- Carries the right headlamp and indicator behind the nose panel of a delivery vehicle. Datum: the vehicle's middle, the ground, and the line midway between the axles.
- Headlamp: 270 mm to the right, 594 up, its face 1,430 ahead. It is 94 mm across, in a panel opening of 126.
- Indicator: 372 mm to the right, 598 up, its face 1,398 ahead. It is 54 mm across, in an opening of 64.
- Both lamps are 26 mm deep behind the face and have a central M8 stud, 14 mm long, with a thin nut. They go in from the front.
- The panel is curved both ways, and its back is the only support.
- Lamps weigh 220 and 60 g. Rain runs in at the openings.
- Five a year.

The front edge must follow a doubly curved panel, and only five are needed, so I print it in PA12. The edge is trimmed to the panel's back with 0.12 mm left for adhesive.

Each lamp gets a cup 3 mm larger in radius than its opening. The lamp drops into a seat 0.3 mm wider in radius than its body and rests on a 3 mm floor with an 8.6 mm hole. The stud then still shows 11 mm for its nut. From 6 mm behind the lamp's face a cone opens to the panel's mouth, so no ledge shows round the lamp and rain runs out again.

The lamps are 102 mm apart and the cups' radii are 66 and 35 mm, so the cups would miss each other by 1 mm. A bridge 50 mm wide makes them one piece, and the lamps keep their spacing while it is bonded. Sanding and dark paint finish it.

The model, in FreeCAD:

```python
"""Right headlamp housing. From the brief's datum, x points to the vehicle's left, y up and z ahead."""

import math
import FreeCAD as App
import Part
from FreeCAD import Vector

SKIN = 4
BOND = 0.12
END_SLOPE = 30
END_PLANE = App.Placement(Vector(0, -700, 600), App.Rotation(Vector(1, 0, 0), 90 - END_SLOPE))
END_CROWN = ((-500, 631, 160), (-250, 740, 148), (0, 751, 132), (270, 707, 110), (540, 614, 84))
LAND_DEPTH = 7
# x, z, mouth, r, face
MAIN_LAMP = (270, 594, 63, 47, 1430)
AMBER_LAMP = (372, 598, 32, 27, 1398)
LAMP_DEPTH, CUP_WALL = 26, 3


def steps(start, end, count):
    return [start + (end - start) * k / (count - 1) for k in range(count)]


def fair(stations, values):
    """The fair curve through values at their stations."""
    terms = list(values)
    for order in range(1, len(terms)):
        for k in range(len(terms) - 1, order - 1, -1):
            terms[k] = (terms[k] - terms[k - 1]) / (stations[k] - stations[k - order])

    def value(place):
        total = 0
        for station, term in zip(stations[::-1], terms[::-1]):
            total = total * (place - station) + term
        return total

    return value


def lifted(surface, u, v, lift):
    """The point of surface(u, v), moved by lift along the normal."""
    point = surface(u, v)
    normal = (surface(u + 0.2, v) - point).cross(surface(u, v + 0.2) - point)
    normal.normalize()
    return point + normal * lift


def dome_of(crown):
    """The dome on which a door's edge lies, as a height over the door's plane."""
    height, drop = (fair([row[0] for row in crown], [row[k] for row in crown]) for k in (1, 2))
    return lambda u, v: Vector(u, v, height(v) - drop(v) * (0.85 * (u / 500) ** 2 + 0.15 * (u / 500) ** 4))


def under(surface, us, vs, lift=0, depth=800):
    """All that lies under a patch of the surface."""
    wires = [Part.Wire([curve([lifted(surface, u, v, lift) for v in vs])]) for u in us]
    patch = Part.makeLoft(wires, False, False, False, 8).Faces[0]
    return patch.extrude(Vector(0, 0, -depth))


def curve(points):
    spline = Part.BSplineCurve()
    spline.interpolate(Points=points, Parameters=[float(k) for k in range(len(points))])
    return spline.toShape()


NOSE_PLANE = App.Placement(Vector(0, 0, 0), App.Rotation(Vector(1, 0, 0), 90))


def nose(u, v):
    return NOSE_PLANE.inverse().multVec(END_PLANE.multVec(dome_of(END_CROWN)(u, v)))


def fascia_under(lift):
    """Under the fascia's outer face, moved by lift, in the nose's plane."""
    return under(nose, steps(-520, 520, 11), steps(-570, -230, 7), SKIN + BOND + 0.05 - LAND_DEPTH + lift, depth=400)


lamps = (MAIN_LAMP, AMBER_LAMP)
skin = fascia_under(-SKIN - BOND)
hand = -1

cups = []
for x, z, mouth, r, face in lamps:
    cups.append(Part.makeCylinder(mouth + CUP_WALL, 150, Vector(hand * x, z, face - LAMP_DEPTH - CUP_WALL)))

ax, az, _, _, a_face = MAIN_LAMP
bx, bz, _, _, b_face = AMBER_LAMP
length = math.hypot(bx - ax, bz - az)
bridge = Part.makeBox(length, 50, 150, Vector(-length / 2, -25, 0))
bridge.rotate(Vector(0, 0, 0), Vector(0, 0, 1), math.degrees(math.atan2(bz - az, hand * (bx - ax))))
bridge.translate(Vector(hand * (ax + bx) / 2, (az + bz) / 2, max(a_face, b_face) - LAMP_DEPTH - CUP_WALL))

housing = cups[0].multiFuse([cups[1], bridge]).removeSplitter()

for x, z, mouth, r, face in lamps:
    housing = housing.cut(Part.makeCylinder(r + 0.3, LAMP_DEPTH, Vector(hand * x, z, face - LAMP_DEPTH)))
    housing = housing.cut(Part.makeCylinder(4.3, 90, Vector(hand * x, z, face - 90)))
    housing = housing.cut(Part.makeCone(r + 0.3, mouth - 0.5, 10, Vector(hand * x, z, face - 6)))
    housing = housing.cut(Part.makeCylinder(mouth - 0.5, 250, Vector(hand * x, z, face + 4)))

result = housing.common(skin)
Part.show(result)
```
